Left forearm and hand of a waitress robot, a shell seen from all sides. A steel core inside carries the trays, so the shell bears only itself and the odd knock.

Work in the arm's own vertical plane: front −y, z from the floor, x from the plane, inboard negative.

- Core: 20 mm tube, level at z = 1,003 from the elbow at y = −38 to y = −322. Above the elbow it leans back 20°, with a 50 mm bend.
- Upper arm: meets this shell in a plane through the elbow whose normal points backward and 35° up; both are 62 mm wide there.
- Tray carrier: a flat plate with its underside at z = 1,019, ahead of y = −132. Its screws pass through 14 mm round spacers at y = −235 and −310 down to the core.
- Two leads with plugs 10 mm wide leave underneath at x = −20, y = −266.
- Dishes below reach z = 946.

Spills and wiping. 200 a year.

The shape is hollow, curved and nearly closed, so I rotomould it in nylon with a 3 mm wall and paint it white. No load runs through it: the spacers stand on the core and go through 14.2 mm holes, so the carrier clamps metal and not plastic.

The shell is pushed on from the front, over the core's level leg. That is why it ends at the elbow's mitre: past the bend it could not slide. A 50 mm opening in the end wall there passes the tube and the plugs.

The back of the hand is cut flat at z = 1,019 ahead of the wrist, so the carrier lies on it. Behind the cut the wrist stays lower, by about 0.3 mm at the carrier's back edge. The hand widens to about 106 mm, then closes in rounded finger tips at y = −388. Under the hand a 12 mm hole lets the leads out. Ahead of the wrist the underside stays above z = 970, well over the dishes.

CAD program (CadQuery, mm):

```python
"""Forearm left."""

import math
import cadquery as cq

ARM_WALL = 3
ARM_TOE = 8
ARM = [
    (37, 1286, 51, 1286, 6, 16, 2.2), (24, 1282, 64, 1281, 19, 44, 2.3), (9, 1268, 79, 1265, 32, 58, 2.4), (2, 1245, 85, 1237, 40, 58, 2.4),
    (-1, 1215, 80, 1201, 42, 48, 2.2), (-8, 1185, 68, 1168, 40, 37, 2), (-19, 1148, 49, 1130, 37, 35, 2), (-37, 1098, 25, 1078, 33, 33, 2),
    (-54, 1058, 4, 1030, 31, 31, 2), (-66, 1039, -9, 997, 31, 31, 2), (-77, 1030, -32, 972, 31, 31, 2), (-91, 1025, -72, 966, 31, 31, 2),
    (-115, 1020, -112, 968, 31, 31, 2), (-160, 1018, -160, 973, 30, 30, 2.1), (-210, 1019, -210, 979, 30, 30, 2.3), (-255, 1025, -255, 984, 42, 42, 2.5),
    (-305, 1027, -305, 986, 53, 53, 2.6), (-345, 1026, -345, 991, 52, 52, 2.6), (-372, 1023, -372, 998, 40, 40, 2.4), (-385, 1017, -385, 1004, 19, 19, 2.1),
    (-388, 1013, -388, 1007, 8, 8, 2)]
SHOULDER_Y = 49
SHOULDER_Z = 1243
ARM_BORE = 50  # opening in the shells' end walls
PALM_Z, WRIST_Y = 1019, -170  # the flat of the hand, and where it may begin
LEAD_WAY = 12
CORE_LEAN = 20
CORE_Z = 1003
HAND_SCREW_Y = (-235, -310)
HAND_INSERT_D = 14
WRIST_LEAD = (-20, -266, 985)
SHOULDER = cq.Vector(0, SHOULDER_Y / math.cos(math.radians(ARM_TOE)), SHOULDER_Z)  # in the arm's plane, like the next two
CORE_WAY = cq.Vector(0, math.sin(math.radians(CORE_LEAN)), math.cos(math.radians(CORE_LEAN)))
ELBOW = SHOULDER - CORE_WAY * ((SHOULDER_Z - CORE_Z) / CORE_WAY.z)
MITRE = cq.Plane(ELBOW, xDir=(1, 0, 0), normal=CORE_WAY + cq.Vector(0, 1, 0))  # the shells part at the elbow, to slide on the core's two legs


def smoothed(rows, count):
    """Rows at even steps on smooth curves through the given ones."""
    steps = [max(math.dist(a[:2], b[:2]), math.dist(a[2:4], b[2:4]), abs(a[4] - b[4])) for a, b in zip(rows, rows[1:])]
    rates = [[(v - u) / h for u, v in zip(a, b)] for a, b, h in zip(rows, rows[1:], steps)]
    slopes = [rates[0], *([(p * j + q * h) / (h + j) * (p != 0 != q) for p, q in zip(a, b)] for a, b, h, j in zip(rates, rates[1:], steps, steps[1:])), rates[-1]]
    out = []
    for i in range(count):
        s, k = i * sum(steps) / (count - 1), 0
        while k < len(steps) - 1 and s > steps[k]:
            s, k = s - steps[k], k + 1
        t, h = s / steps[k], steps[k]
        out.append([(1 + 2 * t) * (1 - t) ** 2 * a + t * (1 - t) ** 2 * h * p + t * t * (3 - 2 * t) * b + t * t * (t - 1) * h * q for a, b, p, q in zip(rows[k], rows[k + 1], slopes[k], slopes[k + 1])])
    return out


def ring(middle, front, back, left, right, full_front, full_back, count=24):
    """Points round a section, from the back: its front and back points, and its half widths at the middle."""
    points = []
    for k in range(count):
        c, s = math.cos(2 * math.pi * k / count), -math.sin(2 * math.pi * k / count)
        n = full_back if c > 0 else full_front
        r = (abs(c) ** n + abs(s) ** n) ** (-1 / n)
        points.append(middle + ((back if c > 0 else front) - middle) * (abs(c) * r) + cq.Vector((left if s > 0 else right) * s * r, 0, 0))
    return points


def arm_rings(count):
    rows = smoothed(ARM, count)[::-1]
    return [ring(cq.Vector(0, (y0 + y1) / 2, (z0 + z1) / 2), cq.Vector(0, y0, z0), cq.Vector(0, y1, z1), outside, inside, n, n) for y0, z0, y1, z1, outside, inside, n in rows]


def skin(rings, depth):
    """The loft through the rings, or the surface that lies so deep under it."""
    sunk = []
    for i, points in enumerate(rings):
        below, above = rings[max(i - 1, 0)], rings[min(i + 1, len(rings) - 1)]
        moved = [p - (points[(k + 1) % len(points)] - points[k - 1]).cross(above[k] - below[k]).normalized() * depth for k, p in enumerate(points)]
        if i in (0, len(rings) - 1):  # the ends stay flat
            way = (points[0] - points[8]).cross(points[0] - points[16]).normalized()
            level = sum(p.dot(way) for p in moved) / len(moved)
            moved = [p + way * (level - p.dot(way)) for p in moved]
        sunk.append(cq.Wire.assembleEdges([cq.Edge.makeSpline(moved, periodic=True, parameters=list(range(len(moved) + 1)))]))
    return cq.Solid.makeLoft(sunk)


def arm_loft(depth=0):
    return cq.Workplane(obj=skin(arm_rings(120), depth))


def forearm_body(depth=0):
    upper_arm = cq.Workplane(MITRE).workplane(offset=-depth).rect(1000, 1000).extrude(500)
    over_palm = cq.Workplane("XY", origin=(-100, WRIST_Y - 300, PALM_Z - depth)).box(200, 300, 50, centered=False)
    return arm_loft(depth).cut(upper_arm).cut(over_palm)


MITRE_HOLE = cq.Plane(MITRE.toWorldCoords((0, -8, 0)), xDir=MITRE.xDir, normal=MITRE.zDir)
FOREARM_HOLES = [
    (MITRE_HOLE, ARM_BORE),
    *((cq.Plane((0, y, PALM_Z), xDir=(1, 0, 0), normal=(0, 0, 1)), HAND_INSERT_D + 0.2) for y in HAND_SCREW_Y),
    (cq.Plane(WRIST_LEAD, xDir=(1, 0, 0), normal=(0, 0, -1)), LEAD_WAY)]
HOLE_DEEP = 9


def open_up(shell, holes, depth=HOLE_DEEP):
    for place, d in holes:
        shell = shell.cut(cq.Workplane(place).workplane(offset=-depth).circle(d / 2).extrude(depth + 4))
    return shell


def make_shell(body, wall, holes):
    return open_up(body().cut(body(wall)), holes)


def make_forearm_left():
    return make_shell(forearm_body, ARM_WALL, FOREARM_HOLES)


result = make_forearm_left()
```
